- The on-off control of a hand-held remote: a fingertip moves it sideways, and it moves a small switch inside.
- Datum: centre of the switch's square actuator at mid-travel, in the plane of the switch's front; x along the travel, z outward.
- Actuator: 2.0 × 2.0 mm, reaching z 3.15, travel 2.0 mm in all.
- Housing wall: inner face at z 1.6, outer at z 3.4. Its slot is 9.0 mm along x and 4.7 high.
- Circuit board under the switch: top face 2.4 mm below the actuator's centre, front edge at z 0.7.
- The control must not fall out if it works loose from the actuator.
- Clear, to match the remote's keys; dry rooms.
- 20,000 a year.

A clear piece that is pressed on a 2 mm actuator and rubbed by fingers suits polycarbonate, moulded with its inner face as the parting.

The body is 6.6 × 4.3 mm. In a slot of 9.0 × 4.7 that leaves the 2.0 mm travel plus 0.2 mm at each end, and 0.2 mm above and below. It stands about 3 mm out of the wall, enough for a fingertip, with three ridges 0.5 mm high across the travel for grip.

A flange 12 mm long and 1.05 thick lies behind the wall. At either end of travel it still overlaps the slot by 0.5 mm at its short side, so the slider stays captive. It fits the 1.6 mm between switch and wall with room to slide, and at 4.4 mm high it clears the circuit board below by 0.2 mm.

The socket is 1.98 mm square and 3 mm deep, so it is 0.02 mm tight on the actuator and needs no glue.

CAD program (build123d, mm):

```python
"""Power slider. Its +z points out of the remote; its z = 0 is the slider's inner face, 0.15 in front of the switch (z 0.15 from the brief's datum)."""

from build123d import *

DRAFT = 1.0
UP = (Align.CENTER, Align.CENTER, Align.MIN)
CUT = Mode.SUBTRACT
ACTUATOR = 2.0


def tapered(outline, z0, z1, draft=DRAFT):
    """An outline raised or sunk from z0 to z1, narrowing by the draft."""
    with BuildPart() as solid:
        with BuildSketch(Plane((0, 0, 0), (1, 0, 0), (0, 0, 1))):
            add(outline)
        extrude(amount=abs(z1 - z0), taper=draft)
    return (solid.part if z1 > z0 else solid.part.mirror(Plane.XY)).moved(Pos(0, 0, z0))


def oblong(w, l, r=0.0, at=(0, 0)):
    with BuildSketch() as outline:
        with Locations(at):
            RectangleRounded(w, l, r) if r else Rectangle(w, l)
    return outline.sketch


with BuildPart() as slider:
    add(tapered(oblong(6.6, 4.3, 0.5), 0, 5.7))
    # a flange behind the slot keeps it captive
    add(tapered(oblong(12, 4.4, 0.5), 0, 1.05))
    with Locations((0, 0, 5.7)), GridLocations(2.1, 0, 3, 1):
        add(tapered(oblong(1.2, 3.6), 0, 0.5, 15))
    Box(ACTUATOR - 0.02, ACTUATOR - 0.02, 3, align=UP, mode=CUT)

result = slider.part
```
